- Body of a small pump pressing water-based polymer at 50 bar, set by the motor's current; at full current the motor reaches 75 bar. Bubbles must be visible.
- Datum: piston axis at the top face; x back, y left, z up, mm.
- Piston: 6 diameter, tip moving between z −24 and −32.
- Pressure seal: for a 12 bore, 12.6 over its free O-ring, z −18 to −14. Above it, up to z −6: a water trap and a seal for a 13 bore.
- Gland on top: four M4 screws at x, y ±8.5, reaching z −13.5.
- M6 flat-ended fittings, 8 deep: trap (−16, 0, −12) and (0, 32, −12); inlet (0, 0, −50); outlet (0, −22, −40), pointing down, 30° toward −y.
- Capillary tip: 3 diameter, collar 3.7, entering along y at (0, −32, −21), with M12 x 1 knob and 60° ferrule.
- Two M4 screws from the front into pins behind, at (16, 19, −27) and (16, −19, −9).
- 500 a year.

Bubbles must show and only water-based liquids touch the block, so it is clear acrylic, milled from all sides and polished.

Every passage is a straight drilling. The inlet and outlet channels are 2 mm; the piston bore is 7 mm and ends 4 mm below the piston's lowest point.

The seal bore is stepped, 13 mm above and 12 mm below. The lower O-ring measures 12.6 mm on its seal, so it passes the trap's cross holes untouched and is squeezed only beneath them.

The lower right corner is cut off square to the slanting outlet, so that its fitting enters a flat face. The M6 ports have flat floors to seal on the fittings' ends.

Between the 12 mm bore and the gland-screw holes the wall is 4 mm. Taken as a ring of radii 6 and 10 mm, it sees 5 x (100 + 36)/(100 − 36) = 10.6 MPa, and at the motor's full 75 bar 7.5 x 136/64 = 15.9 MPa. Acrylic is brittle and cross drillings raise stress, so every block needs a proof test, with water and at no less than 75 bar.

The part in build123d (millimetres):

```python
"""Pump block."""

from collections import namedtuple
from math import dist, radians, tan
from build123d import *

X, Y, Z = Vector(1, 0, 0), Vector(0, 1, 0), Vector(0, 0, 1)
CUT = Mode.SUBTRACT
HERE = [Location()]
SIDES = LEFT, RIGHT = 1, -1


def facing(way, *points):
    """Places at these points, with z pointing that way."""
    return [Plane(point, z_dir=way).location for point in points]


def on(frame, places):
    return [frame * place for place in places]


def span(size, middle=0):
    return middle - size / 2, middle + size / 2


def grid(dx, dy, z=0, x=0):
    return [Pos(u, v, z) for u in span(dx, x) for v in span(dy)]


SKIN, LINER, BACK, FRAME, HEAT_PLATE, HEAVY = 1.21, 1.52, 1.9, 2.28, 3.04, 4.76
FACED, FILM, WASHER = HEAVY - 0.4, 0.38, 1  # a flange milled square after folding; the heat plate's facing
OVEN_WALL = 3
PITCH = {3: 0.5, 4: 0.7, 6: 1}
CABINET = Location()
WIDTH = 740
DEPTH = 380
SKIRT = 60
GAP = 3
HALF = WIDTH / 2
INSIDE_BACK = DEPTH - SKIN - BACK
BAY_Y = (-302, 165)
WELL_LEFT = 34
BULKHEAD = 140
BEHIND = BULKHEAD + FRAME
STAY_X, STAY_Y, WELL_LEG = -122, span(670), Pos(-90, -134, SKIRT)
HINGE_Z, HINGE_IN, LEAF = (440, 718), 14.5, GAP / 2 + SKIN
HINGES = [Pos(-GAP / 2, s * HALF, z) * Rot(90 - 90 * s, 0, 0) for s in SIDES for z in HINGE_Z]
KEY_Z = 151
PANEL_BOARD = Plane((STAY_X + 1.6, 252.5, KEY_Z), -Y, -X).location
PANEL_BOARD_HOLES = grid(67, 38)
SCREW_Z = 30
AXIS_HEIGHT = 52.5
MOTOR_HOLES = 31
CARRIAGE, CARRIAGE_HOLES, STOP_PIN, GUIDE_TOP = 44, 34, 70, HEAVY + 14
RAIL_PITCH = 40
HOLDER = 15
STATIONS, SPARE = 92, 2  # the tray's axes run on past its working places, which are taught
HEADROOM = 0.3
Drive = namedtuple("Drive", "name frame travel start lead")
DRIVES = REACH, CROSS, LIFT, PUMP = (
    Drive("Reach", Pos(98, -122, SKIRT), 186 + 2 * SPARE, 186 + SPARE, 8),
    Drive("Cross", Plane((321, -205, SKIRT + AXIS_HEIGHT), Y, Z).location, STATIONS + 2 * SPARE, SPARE, 8),
    Drive("Lift", Plane((321 + SCREW_Z, -168, SKIRT + 2 * AXIS_HEIGHT + FACED + STOP_PIN + 37), -Z, -X).location, 37, HEADROOM, 2),
    Drive("Pump", Plane((BULKHEAD, 61, 541), -Z, -X).location, 8, 0, 2))
CARRIAGES = [d.frame * Pos(STOP_PIN / 2 + d.start, 0) for d in DRIVES]
MOTORS = [d.frame * Plane((-FACED, 0, SCREW_Z), Y, X).location for d in DRIVES]
LEAD_NUTS = [c * Plane((CARRIAGE / 2, 0, SCREW_Z), Y, X).location for c in CARRIAGES]
SENSOR_X, SENSOR_Y = 30, -25.5
HOME_SENSORS = [d.frame * (Pos(d.travel + STOP_PIN - SENSOR_X, SENSOR_Y, HEAVY) * Rot(0, 0, 180) if d is LIFT else Pos(SENSOR_X, SENSOR_Y, HEAVY)) for d in DRIVES]
ARRAY_X = 80
TRAY, TRAY_FLOOR = Pos(ARRAY_X, -168, 275), 3
STACK_X = 83
BLOCK, LOWER, BLOCK_DEPTH = Pos(ARRAY_X, PUMP.frame.position.Y, 455), Pos(ARRAY_X, 84, 322), 32
PISTON, SEAL_BORE, TRAP_BORE, SEAL, TRAP_Z, ARRAY_Z, GLAND = 6, 12, 13, 4, -12, -21, 2.5
LEAD_IN = 0.5 / tan(radians(30))  # the length of a 60 degree cone for each millimetre of diameter
CHANNEL = 2  # wide enough for a drill to reach
PORT_DEPTH = 8
LUER_PORT, WASTE_PORT, INLET_PORT, ARRAY_PORT = facing(-X, (-16, 0, TRAP_Z)) + facing(Y, (0, 32, TRAP_Z)) + facing(-Z, (0, 0, -50)) + facing(-Y, (0, -32, ARRAY_Z))
OUTLET_PORT = Pos(0, -11, ARRAY_Z) * Rot(150, 0, 0) * Pos(0, 0, 22)
MOUNTING_PINS = on(BLOCK, facing(-X, (16, 19, -27), (16, -19, -9)))
BOTTLE = Pos(55, 146, 284) * Rot(20, 0, 0)
PUMP_COVER, KNOB_SHELF = Pos(BULKHEAD, 73, 456), Pos(86, 13, 352)
OVEN_FLOOR = 104
OVEN_HINGES = [Pos(56, -276, 711), Pos(56, -276, 374) * Rot(180, 0, 0)]
HEAT_FACE = OVEN_FLOOR - HEAT_PLATE
PELTIER = Plane((OVEN_FLOOR, -172, 600), Y, X).location
SPACER = 28
SINK_HEIGHT = 36
BLOWERS = [Plane((HEAT_FACE, y, z), Y, -X).location for y, z in ((-75, 675), (-222, 392))]
HEADER = TRAY * Pos(0, STATIONS / 2, 60)
STRIPPER_RODS = [Pos(15, y) for y in span(61)]
STRIPPER_Z = (-13.5, -7.5)
CELL = Pos(ARRAY_X, -46, BLOCK.position.Z + ARRAY_Z)
BASE_THICKNESS = 12.7
BEAM_Z = 65
LASER_Z = 105
BEAM_X = 125
POST = 12.7
TOWER_X, TOWER_WIDTH = (BEHIND + BASE_THICKNESS - ARRAY_X, 141), 32
MIRRORS = [Plane(at, looks, out).location for at, looks, out in (
    ((0, 0, BEAM_Z), X, Z), ((0, 0, -BEAM_Z), X, -Z), ((BEAM_X, 0, LASER_Z), Y, Z), ((BEAM_X, 0, -BEAM_Z), -X, -Z))]
DIFFRACTION = 20
CAMERA_SIZE = 50
LASER_FEET = (80, 330)
CAMERA = Pos(TOWER_X[1], 0) * Rot(0, 0, -DIFFRACTION)
SHIELD_Y = (26, 50)
LENS_SLIDES = [Pos(0, 0, s * 48.5) for s in SIDES]
LENS_SCREW = Plane((-5, 9, 0), z_dir=-X).location
CONTROLLER = Plane((BULKHEAD + 10, 225, 725), Y, X).location
CONTROLLER_HOLES = grid(210, 120) + grid(70, 120)
MAINS_WALL, MAINS_ROOF, SUPPLY_X, SUPPLY_RAIL = WELL_LEFT - 0.5, 256, 262, 12.7  # all mains parts stand off the floor, in a compartment of their own
SUPPLIES = {"Laser supply": (Pos(SUPPLY_X, 255, SKIRT + SUPPLY_RAIL), (160, 150, 110)), "Power supply": (Pos(SUPPLY_X, 105, SKIRT + SUPPLY_RAIL), (160, 100, 50))}
NETWORK = Plane((INSIDE_BACK - 0.5, -290, SKIRT + 30), Y, X).location
UNITS = {"Computer": (Pos(NETWORK.position.X - 35, NETWORK.position.Y, SKIRT) * Rot(0, 0, 90), (90, 70, 45)),
         "HV supply": (Plane((BEHIND, -295, 485), Z, X).location, (120, 70, 35)), "Mains relay": (Plane((BEHIND, 180, 215), Y, X).location, (50, 34, 48))}
INLET, BREAKER = (Plane((DEPTH - SKIN, y, 230), Y, X).location for y in (300, 230))
EXHAUST = Plane((INSIDE_BACK, 160, CELL.position.Z + LASER_Z), Y, -X).location
SUPPLY_FAN = Plane((INSIDE_BACK, 265, 140), Y, -X).location
FAN_HOLES = 105
GUARD = 1.6
EARTHS, BONDS = (Pos(345, 342, SKIRT), Pos(300, 44.5, SKIRT)), 8  # for the inlet alone, and for the bonding leads


def rail_holes(drive):
    length = drive.travel + STOP_PIN
    return on(Pos(length / 2, 0, HEAVY + 4), GridLocations(RAIL_PITCH, 0, (length + 15) // RAIL_PITCH, 1).local_locations)


CAP, BUTTON, SUNK, SET, HEX, TAPPING = "ISO4762 M", "ISO7380 M", "ISO10642 M", "ISO4026 M", "ISO4017 M", "TAPPING "
SCREWS = {  # kind, diameter, length, and the places under the heads; those of the axes, fans and optics get thread locker
    "Frame screw": (BUTTON, 4, 10, [Pos(20, s * y, SKIRT + HEAVY) for s in SIDES for y in (332, 347)]),
    "Bulkhead screw": (BUTTON, 4, 8, [Pos(158, y, SKIRT + FRAME) for y in (-322, 60, 190, 320)]),
    "Back screw": (BUTTON, 4, 8, facing(X, *[(DEPTH - SKIN, y, 42) for y in (-220, 0, 220)])),
    "Stay screw": (BUTTON, 4, 10, [Pos(STAY_X + x, y, SKIRT + HEAVY) for y in STAY_Y for x in (18, 38)]),
    "Leg screw": (BUTTON, 4, 8, [WELL_LEG * Pos(16, y, FRAME) for y in span(22)]),
    "Partition screw": (BUTTON, 4, 8, [Pos(x, MAINS_WALL - 16, SKIRT + FRAME) for x in (190, 340)]),
    "Roof screw": (BUTTON, 4, 8, facing(X, *[(BEHIND + FRAME, y, MAINS_ROOF + 15) for y in (215, 320)])),
    "Side screw": (BUTTON, 4, 6, facing(-X, *[(0, y, z) for y in span(712) for z in (327, 760)])),
    "Top screw": (BUTTON, 4, 6, facing(-X, *[(0, y, 789) for y in span(486)])),
    "Rear screw": (BUTTON, 4, 6, facing(X, *[(DEPTH, s * y, z) for s in SIDES for y, z in ((356, 120), (356, 720), (243, 789))])),
    "Cover screw": (BUTTON, 4, 6, facing(-X, *[(0, y, z) for y in span(670) for z in (327, 760)])),
    "Cover foot screw": (BUTTON, 4, 6, facing(-X, *[(BULKHEAD - SKIN, y, z) for y in (BAY_Y[0] - 13, BAY_Y[1] + 13) for z in (300, 645)])),
    "Well screw": (BUTTON, 4, 6, facing(-X, *[(BULKHEAD - LINER, y, 242) for y in (-318, 70, 280)])),
    "Panel screw": (TAPPING, 4.2, 16, facing(X, *[(STAY_X + HEAVY, y, z) for y in STAY_Y for z in (100, 190)])),
    "Panel board screw": (TAPPING, 2.9, 9.5, on(PANEL_BOARD * Rot(180, 0, 0), PANEL_BOARD_HOLES)),
    "Jamb screw": (SUNK, 4, 8, [p for h in HINGES for p in on(h, facing(-X, *[(0.2, -HINGE_IN, z) for z in span(46)]))]),
    "Leaf screw": (SUNK, 4, 12, [p for h in HINGES for p in on(h, facing(X, *[(-0.2, -HINGE_IN, z) for z in span(46)]))]),
    "Hinge block screw": (TAPPING, 4.2, 25, [p for h in HINGES for p in on(h, facing(X, *[(-LEAF - 6, y, z) for y in span(16, -20.5) for z in span(84)]))]),
    "Rail screw": (CAP, 4, 8, [p for d in DRIVES for p in on(d.frame, rail_holes(d))]),
    "Carriage screw": (CAP, 3, 8, [p for c in CARRIAGES for p in on(c, grid(15, 28, GUIDE_TOP + 4.5))]),
    "Nut screw": (CAP, 3, 8, [n * Pos(x, 0, 3.5) for n in LEAD_NUTS for x in span(16)]),
    "Motor screw": (HEX, 3, 8, [p for m in MOTORS for p in on(m, grid(MOTOR_HOLES, MOTOR_HOLES, FACED))]),
    "Sensor screw": (CAP, 3, 10, [s * Pos(0, 0, 6) for s in HOME_SENSORS]),
    "Reach bed screw": (BUTTON, 4, 10, on(REACH.frame, grid(220, CARRIAGE_HOLES, HEAVY, 130))),
    "Cross bed screw": (BUTTON, 4, 12, on(CARRIAGES[0], grid(CARRIAGE_HOLES, CARRIAGE_HOLES, AXIS_HEIGHT + HEAVY))),
    "Lift bed screw": (BUTTON, 4, 12, on(CARRIAGES[1], grid(CARRIAGE_HOLES, CARRIAGE_HOLES, AXIS_HEIGHT + FACED))),
    "Pump bed screw": (BUTTON, 4, 16, on(PUMP.frame, grid(62, CARRIAGE_HOLES, HEAVY, 39))),
    "Arm screw": (BUTTON, 4, 12, on(CARRIAGES[2], grid(CARRIAGE_HOLES, CARRIAGE_HOLES, AXIS_HEIGHT + FACED + WASHER))),
    "Holder screw": (BUTTON, 4, 20, on(CARRIAGES[3], grid(CARRIAGE_HOLES, CARRIAGE_HOLES, AXIS_HEIGHT + HOLDER))),
    "Tray screw": (BUTTON, 4, 8, on(TRAY, grid(64, 36, TRAY_FLOOR, STACK_X))),
    "Gland screw": (CAP, 4, 16, on(BLOCK, grid(17, 17, GLAND))),
    "Pump block screw": (CAP, 4, 40, [p * Pos(0, 0, BLOCK_DEPTH + WASHER) for p in MOUNTING_PINS]),
    "Lower block screw": (CAP, 4, 40, on(LOWER, facing(-X, *[(-BLOCK_DEPTH / 2 - WASHER, y, 6) for y in span(39)]))),
    "Valve mount screw": (BUTTON, 4, 12, on(LOWER, facing(X, *[(BEHIND + FRAME - ARRAY_X, y, 4) for y in span(44)]))),
    "Bottle holder screw": (BUTTON, 4, 12, on(BOTTLE, facing(X, *[(BEHIND - BOTTLE.position.X, y, 5) for y in span(16)]))),
    "Pump cover screw": (BUTTON, 4, 12, on(PUMP_COVER, facing(-X, *[(-2.5, y, z) for y in span(114) for z in (12, 122)]))),
    "Shelf screw": (BUTTON, 4, 8, on(KNOB_SHELF, facing(-X, *[(54 - FRAME, y, -16) for y in span(24)]))),
    "Oven screw": (BUTTON, 4, 8, facing(-X, *[(BULKHEAD - OVEN_WALL, y, z) for y, z in ((-40, 768), (-250, 768), (-293, 400), (6, 660))])),
    "Oven hinge screw": (BUTTON, 4, 10, [p for h in OVEN_HINGES for p in on(h, facing(X, (19, 0, 10), (19, 0, 26)))]),
    "Heat plate screw": (TAPPING, 4.2, 13, facing(-X, *[(HEAT_FACE, y, z) for y, z in ((-105, 480), (-235, 480), (-170, 712))])),
    "Spacer screw": (BUTTON, 4, 10, [PELTIER * Rot(180, 0, 0) * Pos(x, 0, HEAT_PLATE - FILM) for x in span(24)]),
    "Sink screw": (CAP, 4, 40, on(PELTIER * Rot(180, 0, 0), grid(56, 48, HEAT_PLATE - FILM))),
    "Sink fan screw": (CAP, 4, 35, on(PELTIER, grid(71.5, 71.5, SPACER + 4 + SINK_HEIGHT + 25))),
    "Blower screw": (CAP, 3, 20, [b * Pos(x, 0, z) for b, z in zip(BLOWERS, (17, 15)) for x in span(40)]),
    "Seat screw": (BUTTON, 4, 12, on(HEADER, facing(X, (27, -13, 12), (27, 13, 12)))),
    "Stripper screw": (CAP, 3, 8, [HEADER * at * Pos(0, 0, STRIPPER_Z[0] + 3.2) * Rot(180, 0, 0) for at in STRIPPER_RODS]),
    "Base screw": (BUTTON, 4, 10, facing(-X, *[(BULKHEAD, y, z) for y in (205, 325) for z in (395, 590)])),
    "Tower screw": (CAP, 4, 16, on(CELL, facing(-X, *[(TOWER_X[0] - 8, y, z) for y in span(18) for z in (-35, 95)]))),
    "Detector screw": (CAP, 4, 30, on(CELL, facing(X, *[(TOWER_X[0], y, z) for y in span(42) for z in span(90)]))),
    "Laser screw": (BUTTON, 4, 12, on(CELL, facing(X, *[(TOWER_X[0] + 4, y, z) for y in LASER_FEET for z in span(146, LASER_Z)]))),
    "Shutter screw": (CAP, 4, 16, on(CELL, facing(Y, *[(100, TOWER_WIDTH / 2 + 10, z) for z in span(20, LASER_Z)]))),
    "Bracket screw": (BUTTON, 4, 10, on(CELL, facing(-Y, *[(90, -TOWER_WIDTH / 2 - FRAME, z) for z in span(34)]))),
    "Camera screw": (BUTTON, 4, 8, on(CELL * CAMERA, facing(-Y, *[(x, -CAMERA_SIZE / 2 - FRAME, 0) for x in (60, 95)]))),
    "Optics set screw": (SET, 4, 8, on(CELL, facing(Y, (36, 23, 0)) + [facing(way, (m * Pos(0, 0, 13)).position + way * (POST / 2 + 8))[0] for m, way in zip(MIRRORS, (Y, Y, -Y, -Y))])),
    "Lens screw": (CAP, 3, 20, [CELL * at * LENS_SCREW for at in LENS_SLIDES]),
    "Slide set screw": (SET, 4, 8, [p for at in LENS_SLIDES for p in on(CELL * at, facing(Y, (-2, 23, 0)))]),
    "Shield screw": (CAP, 3, 30, on(CELL, facing(Y, *[(7.5, SHIELD_Y[1] - 3.5, z) for z in span(10)]))),
    "Controller screw": (CAP, 3, 8, on(CONTROLLER * Pos(0, 0, 1.6), CONTROLLER_HOLES)),
    "Supply screw": (BUTTON, 4, 20, [at * Pos(x, 0, 2) for at, size in SUPPLIES.values() for x in span(size[0] + 12)]),
    "Unit screw": (BUTTON, 4, 8, [at * Pos(x, 0, 2) for at, size in UNITS.values() for x in span(size[0] + 12)]),
    "Mains screw": (CAP, 3, 10, [at * Pos(x, 0, 3) for at in (INLET, BREAKER) for x in span(42)]),
    "Exhaust screw": (CAP, 4, 50, on(EXHAUST * Rot(180, 0, 0), grid(FAN_HOLES, FAN_HOLES, BACK + GUARD))),
    "Supply fan screw": (BUTTON, 4, 35, on(SUPPLY_FAN * Rot(180, 0, 0), grid(FAN_HOLES, FAN_HOLES, BACK))),
    "Earth screw": (BUTTON, 4, 6, [EARTHS[0] * Pos(0, 0, 1.5)]),
    "Bonding screw": (BUTTON, 4, 16, [EARTHS[1] * Pos(0, 0, 0.5 + BONDS)]),
}


def outline(points, grow=0):
    """A closed sketch; a third number rounds that corner."""
    with BuildSketch() as sketch:
        Polygon(*[p[:2] for p in points], align=None)
        for radius in {r for p in points for r in p[2:] if r}:
            fillet([v for v in sketch.vertices() for p in points if p[2:] == (radius,) and dist(p[:2], (v.X, v.Y)) < 1e-4], radius)
        if grow:
            offset(amount=grow, kind=Kind.INTERSECTION)
    return sketch.face()


def block(xs, ys, zs, mode=Mode.ADD):
    with Locations((sum(xs) / 2, sum(ys) / 2, sum(zs) / 2)):
        Box(*[abs(b - a) for a, b in (xs, ys, zs)], mode=mode)


def rounds(places, d, zs, mode=Mode.ADD, taper=0):
    """A cylinder between two heights at each place; with a taper, d is its size at the top."""
    height = abs(zs[1] - zs[0])
    with Locations(*[p * Pos(0, 0, sum(zs) / 2) for p in places]):
        if taper:
            Cone(d / 2 + height * tan(radians(taper)), d / 2, height, mode=mode)
        else:
            Cylinder(d / 2, height, mode=mode)


def holes(places, d, depth):
    rounds(places, d, (-depth, 0), CUT)


def turned(*profile, places=HERE, mode=Mode.ADD):
    """Revolves a closed profile of (diameter, z)."""
    body = Solid.revolve(Plane.XZ * outline([(d / 2, *rest) for d, *rest in profile]), 360, Axis.Z)
    add([at * body for at in places], mode=mode)


def seats(name, frame=CABINET):
    return on(frame.inverse(), SCREWS[name][3])


def drilled(*names, frame=CABINET):
    """Clearance holes for these screws."""
    for name in names:
        _, d, length, _ = SCREWS[name]
        holes(seats(name, frame), 4.5 if d > 3 else 3.4, length + 1)


def threaded(places, d, depth):
    core, floor = d - PITCH[d], -depth - 2 * PITCH[d]
    turned((0, 0), (d, 0), (d, -depth), (core, -depth), (core, floor), (0, floor), places=places, mode=CUT)


def tapped(*names, frame=CABINET):
    """Tapped holes for these screws, running on past their tips."""
    for name in names:
        _, d, length, _ = SCREWS[name]
        threaded(seats(name, frame), d, length + 2 * PITCH[d])


def port(at, reach, d=CHANNEL):
    threaded([at], 6, PORT_DEPTH - 2)
    holes([at], d, reach)


def ferrule_seat(at):
    turned((0, 0), (6, 0), (0, -6 * LEAD_IN), places=[at], mode=CUT)


step, floor = TRAP_Z - 1.4, TRAP_Z - 1.5 * SEAL
with BuildPart() as p:
    block(span(BLOCK_DEPTH), span(64), (-50, 0))
    split(bisect_by=Plane(OUTLET_PORT), keep=Keep.BOTTOM)
    turned((0, 0), (TRAP_BORE + 1, 0), (TRAP_BORE, -LEAD_IN), (TRAP_BORE, step), (SEAL_BORE, step - LEAD_IN), (SEAL_BORE, floor), (0, floor), mode=CUT)
    holes(HERE, PISTON + 1, 36)
    for way in ((LUER_PORT, 12, 2.5), (WASTE_PORT, 26.5, 2.5), (INLET_PORT, 15), (OUTLET_PORT, 22)):
        port(*way)
    holes([ARRAY_PORT], 12, 6.5)  # M12 x 1
    holes([ARRAY_PORT], 11, PORT_DEPTH)
    holes([ARRAY_PORT], 3.8, 11.5)
    holes([ARRAY_PORT], 3.1, 30)
    ferrule_seat(ARRAY_PORT * Pos(0, 0, -PORT_DEPTH))
    drilled("Pump block screw", frame=BLOCK)
    tapped("Gland screw", frame=BLOCK)

result = p.part
```
